A welded bracket holds two sprung road wheels beside a robot's hull. We need the web that ties its seat to its wall plate; each bracket has two, one at each edge.

Measure outward from the hull, up from the seat's underside, and sideways from the bracket's middle. The wall plate is 12 mm thick and reaches 125 mm up. The seat is 10 mm thick, 60 mm wide and reaches out to 148 mm. Above the seat, the wall plate's flanks start 48 mm from the middle and lean out by 25 degrees; the webs follow that slope.

In most brackets a roller of 90 mm diameter turns between the webs, its axis 101 mm up. At full bump, a tyre of 65 mm radius has its centre 71.4 mm sideways and 52.6 mm below the seat's underside.

Worst load: 2.7 kN upward, 135 mm from the hull. Mud and salt water. Sixty a year.

The load bends the bracket most at the wall plate and hardly at all at the seat's tip, so the web is a tapered plate. It is 127 mm high along its slope at the wall and 5 mm at the tip.

At the wall plate's face the moment is 2.7 kN × 123 mm = 332 N m. Two webs of 10 mm, 115 mm high when measured upright, see about 7 MPa. Strength would allow less; the height ties the whole wall plate to the seat.

The tyre limits the thickness. Each web stands outside the seat's top edge, and with 10 mm its lower corner clears the tyre by 1.7 mm at full bump. A 12 mm plate would leave less than 0.1 mm. Standing on that edge also leaves an open corner for the weld.

Aluminium 5052 welds well and resists salt. The shape is a plain laser cut with no holes, powder coated once the bracket is welded.

The part in CadQuery (millimetres):

```python
"""Bracket gusset. Drawn flat: x outward from the hull, y up its slope. It leans out from the seat's upper edge, which leaves an open corner for the weld."""

import math
import cadquery as cq

BRACKET_REACH = 148
BRACKET_T = 10
GUSSET_LEAN = 25
BRACKET_H = 125
BRACKET_BACK = 12

height = BRACKET_H

slope = (height - BRACKET_T) / math.cos(math.radians(GUSSET_LEAN))
gusset = (
    cq.Workplane("XY")
    .polyline([(BRACKET_BACK, 0), (BRACKET_REACH, 0), (BRACKET_REACH, BRACKET_T / 2), (BRACKET_BACK, slope)])
    .close()
    .extrude(BRACKET_T)
)

result = gusset
```
